Cover the top of a micro quadcopter's circuit board. Ten a year are needed, each as light as possible and good to look at.

- Datum: board centre and top face. The board is an X with hollow flanks of 14.6 mm radius, 9.7 mm from the centre at the waist.
- Motors: cans 6 mm across, 22.6 mm out along each arm, rising 3.9 mm. Their 0.8 mm shafts carry hubs 2.9 mm across that start at 4.9 mm; the blades pass at about 8 mm.
- Charging socket: 4.25 mm wide, 3.4 mm high, 4.2 mm deep, mouth 9.2 mm in front of the centre. Its solder tabs are 7.65 mm across and 0.25 mm high, and start 0.4 mm behind the mouth.
- Lamp: 3 x 1.4 x 1.2 mm at one arm's flank, its middle 9.9 mm to the left of the centre and 5.5 mm behind it, seen from the front. It looks square out of the flank; it must shine out.
- Board: 0.8 mm thick, with a 1.5 mm hole 11.6 mm out along each arm, reachable from below.

Ten a year cannot repay a mould for this shape, so I sinter it in PA12, drill the screw pilots clear, tumble it and paint it gloss black. The body's wall is 0.7 mm.

The body follows the board's hollow flanks. Over each motor stands a pod bored 6.3 mm, with a chamfered mouth to find the can. Its roof rests at the can's top and ends at 4.6 mm, 0.3 mm below the hub. A 4 mm hole in the roof clears the shaft. Each pod ends in a small rounded nose.

Four bosses, 2.6 mm across, have 0.95 mm pilots 3 mm deep. Screws of 1.2 x 3.5 mm come up through the board, reach 2.7 mm into them and cut their own thread. A hood covers the socket, with 0.3 mm of play round the socket and its tabs, and a notch lets the lamp shine out. A low dome inside a raised rim decorates the crown.

CAD program (build123d, mm):

```python
"""Shell. The upper shell: four pods over the motors, a hood over the socket and a notch for the lamp."""

import math
from build123d import *

MOTOR_PITCH = 32
HALF_PITCH = MOTOR_PITCH / 2
MOTOR_R = HALF_PITCH * math.sqrt(2)
CROSS_T = 0.4
LEAD_IN = 0.3
KEEL = 3.3                                  # height of the ribs in the cage under the motors; SEAT_Z to SHELL_Z count from that cage's floor
SEAT_T = 1.5
MOTOR_L = 12
WAIST, FLANK_R = 9.7, 14.6
SHELL_WALL = 0.7
SHELL_SINK = 0.3                            # the sections' centres lie this far under the rim, so that the sides lean in
FLANK = [(0, 8.6, 5.15), (8, 7.6, 4.9), (16, 5.7, 4.4), (24, 4.15, 3.95), (32, 3.2, 3.65),
         (40, 2.7, 3.45), (48, 2.6, 3.35), (56, 2.9, 3.35)]  # angle from the waist, half width, height
BADGE_D, BADGE_BEAD, BADGE_Z = 7.8, 0.4, 4.75
BADGE_DOME_D, BADGE_DOME_H = 6.4, 0.9
POD_R, POD_TOP_R, POD_ROOF, POD_EDGE = 4.25, 3.55, 0.7, 0.4
POD_HOLE, POD_BLEND, NOSE_BLEND = 4, 0.6, 0.4
POD_BORE = 6.3                              # slips over the motor
NOSE_R, NOSE_Z, NOSE_H, NOSE_OUT = 1.7, 0.5, 1.8, 5.2
HOOD = [(0, 6.3, 4.4, 0.9), (2.2, 7.4, 4.45, 1.6), (4.8, 9.6, 4.5, 2.8)]  # over the socket: back from its mouth, width, height, corner
OPENING_PLAY = 0.3
SCREW_R = 11.6
BOSS_D, BOSS_H, PILOT_D, PILOT_DEPTH = 2.6, 3.3, 0.95, 3
BOARD_T = 0.8
SOCKET_W = 4.25
SOCKET_L = 4.2
SOCKET_H = 3.4
SOCKET_TABS = 7.65
SOCKET_TAB_T = 0.25
SOCKET_TAB_BACK = 0.4
SOCKET_FACE = -9.2
LAMP_W, LAMP_L, LAMP_H, LAMP_ANGLE, LAMP_INSET = 3, 1.4, 1.2, 21, 0.8  # side-view package 3014
SEAT_Z = KEEL + CROSS_T
MOTOR_Z = SEAT_Z + SEAT_T
MOTOR_TOP = MOTOR_Z + MOTOR_L
BOARD_Z = 12.5
SHELL_Z = BOARD_Z + BOARD_T
POD_H = MOTOR_TOP + POD_ROOF - SHELL_Z
ON_FLOOR = (Align.CENTER, Align.CENTER, Align.MIN)


def polar(r, angle):
    return r * math.cos(math.radians(angle)), r * math.sin(math.radians(angle))


LAMP_PLACE = Pos(-WAIST - FLANK_R, 0) * Rot(0, 0, LAMP_ANGLE) * Pos(FLANK_R + LAMP_INSET, 0) * Rot(0, 0, -90)


def dome(wall=0):
    """The four-armed body, or with a wall the room inside it."""
    rows = [(-angle, *rest) for angle, *rest in FLANK[:0:-1]] + FLANK
    with BuildPart() as flank:
        for angle, half_width, height in rows:
            section = Pos(WAIST + FLANK_R, 0) * Rot(0, 0, angle) * Pos(-FLANK_R - half_width, 0, -SHELL_SINK) * Rot(90, 0, 0)
            arch = [(x * (half_width - wall), y * (height + SHELL_SINK - wall)) for x, y in (polar(1, a) for a in range(0, 181, 15))]
            with BuildSketch(Plane(section)):
                with BuildLine():
                    add(Edge.make_spline([Vector(p) for p in arch], parameters=list(range(len(arch)))))
                    Line(arch[-1], arch[0])
                make_face()
        loft()
        Box(MOTOR_PITCH, MOTOR_PITCH, MOTOR_PITCH, rotation=(0, 0, -45), align=Align.MIN, mode=Mode.INTERSECT)
    with BuildPart() as body:
        with PolarLocations(0, 4):
            add(flank.part)
    return body.part


opening_w, opening_h = SOCKET_W + 2 * OPENING_PLAY, SOCKET_H + OPENING_PLAY
skin, room = dome(), dome(SHELL_WALL)
with BuildPart() as nose:  # the bumper at the arm's tip
    with Locations((NOSE_OUT - NOSE_R, 0, NOSE_Z)):
        Cylinder(NOSE_R, NOSE_H, align=ON_FLOOR)
    fillet(nose.edges().filter_by(GeomType.CIRCLE), NOSE_H / 3)
with BuildPart() as pod:
    with BuildSketch(Plane.YZ) as profile:
        with BuildLine():
            Polyline((POD_TOP_R, POD_H), (0, POD_H), (0, 0), (POD_R, 0))
            TangentArc((POD_R, 0), (POD_TOP_R, POD_H), tangent=(0, 1))
        make_face()
        fillet(profile.vertices().group_by(Axis.Y)[-1].sort_by(Axis.X)[-1], POD_EDGE)
    revolve(axis=Axis.Z)
    add(nose.part)
    fillet(pod.edges(Select.NEW), NOSE_BLEND)
with BuildPart() as hollow:
    add(room)
    with PolarLocations(MOTOR_R, 4, 45):
        add(pod.part, mode=Mode.SUBTRACT)
with BuildPart() as badge:  # the low dome on the crown
    with BuildSketch(Plane.XZ.shift_origin((0, 0, BADGE_Z))):
        Ellipse(BADGE_DOME_D / 2, BADGE_DOME_H)
        Rectangle(BADGE_DOME_D, BADGE_DOME_D, align=Align.MIN, mode=Mode.INTERSECT)
    revolve(axis=Axis.Z)
with BuildPart() as shell:
    add(skin)
    with PolarLocations(MOTOR_R, 4, 45):
        add(pod.part)
    fillet([edge for edge in shell.edges(Select.NEW) if edge.center().Z > SHELL_WALL], POD_BLEND)
    add(badge.part)
    for back, width, height, corner in HOOD:
        with BuildSketch(Plane.XZ.offset(-SOCKET_FACE - back)) as hood:
            Rectangle(width, height, align=(Align.CENTER, Align.MIN))
            fillet(hood.vertices().group_by(Axis.Y)[-1], corner)
    loft()
    add(hollow.part, mode=Mode.SUBTRACT)
    with PolarLocations(MOTOR_R, 4, 45):
        Cylinder(POD_BORE / 2, POD_H - POD_ROOF, align=ON_FLOOR, mode=Mode.SUBTRACT)
        Cone(POD_BORE / 2 + LEAD_IN, POD_BORE / 2, LEAD_IN, align=ON_FLOOR, mode=Mode.SUBTRACT)
        Cylinder(POD_HOLE / 2, POD_H, align=ON_FLOOR, mode=Mode.SUBTRACT)
    with PolarLocations(SCREW_R, 4, 45):
        Cylinder(BOSS_D / 2, BOSS_H, align=ON_FLOOR)
        Cylinder(PILOT_D / 2, PILOT_DEPTH, align=ON_FLOOR, mode=Mode.SUBTRACT)
    with Locations((0, SOCKET_FACE + SOCKET_L + OPENING_PLAY, 0)):
        Box(opening_w, 2 * SOCKET_L, opening_h, align=(Align.CENTER, Align.MAX, Align.MIN), mode=Mode.SUBTRACT)
    with Locations((0, SOCKET_FACE + SOCKET_TAB_BACK - OPENING_PLAY, 0)):
        Box(SOCKET_TABS + 2 * OPENING_PLAY, SOCKET_L, SOCKET_TAB_T + OPENING_PLAY, align=(Align.CENTER, Align.MIN, Align.MIN), mode=Mode.SUBTRACT)
    with Locations(LAMP_PLACE):
        Box(LAMP_W + 2 * OPENING_PLAY, 2 * LAMP_L, LAMP_H + OPENING_PLAY, align=ON_FLOOR, mode=Mode.SUBTRACT)
    with Locations((0, 0, BADGE_Z)):  # the rim of the badge on the crown
        Torus(BADGE_D / 2, BADGE_BEAD)

result = shell.part
```
